On each side of a frame that lifts patients, an upright guide rod stands on a 6 mm steel shelf, and this part props the shelf from the column's post. Measured from the rod's axis at the shelf's underside, the post's flat rear face lies 20 mm forward and runs from 44 to 76 mm sideways; the post is steel box tube with a 2 mm wall, and the shelf reaches 36 mm rearward from its face. The rod can pull up on the shelf with 450 N, patients' ankles pass just beyond the rod, so nothing may stand more than 12 mm past its axis on that side, and 200 are needed a year for indoor use with disinfectant.

The shelf sticks out sideways from the post, so it needs depth under it. A flat tapered plate of 4 mm S235, laser cut, gives that without a bend; it welds to shelf and post and is coated with the frame.

It lies against the post's rear face and covers the whole 32 mm of flat there, clear of the tube's rounded corners. At the post it is 50 mm deep, and it tapers to 4 mm level with the rod's axis, where the bending moment has run out. It ends at the rod's axis, so the ankles' side stays free.

The load is small: 450 N x 44 mm is 20 N m, and the gusset alone has a section modulus of 4 x 50² / 6 = 1,667 mm³, which gives 12 MPa. Strength does not set the depth. The 50 mm gives long upright welds, which spread the load over the post's thin wall.

The model, in CadQuery:

```python
"""Rod gusset. It hangs under the shelf (the rod foot), and laps the flat of the post's rear face.

x runs from the rod's axis toward the post, and y up from the shelf's underside; z = 0 is the middle of the plate's thickness, 18 mm forward of the rod's axis.
"""

import cadquery as cq

TRACK = 330  # from the frame's middle to the middle of each post
TUBE_W = 40
TUBE_R = 4
ROD_X = 270
ROD_FOOT_REACH = TRACK + TUBE_W / 2 - TUBE_R - ROD_X
GUSSET_T, GUSSET_H = 4, 50

lap = TUBE_W - 2 * TUBE_R
gusset = (
    cq.Workplane("XY")
    .polyline([(0, 0), (0, -GUSSET_T), (ROD_FOOT_REACH - lap, -GUSSET_H), (ROD_FOOT_REACH, -GUSSET_H), (ROD_FOOT_REACH, 0)])
    .close()
    .extrude(GUSSET_T / 2, both=True)
    .edges("|Z").edges("<Y")
    .fillet(4)
)

result = gusset
```
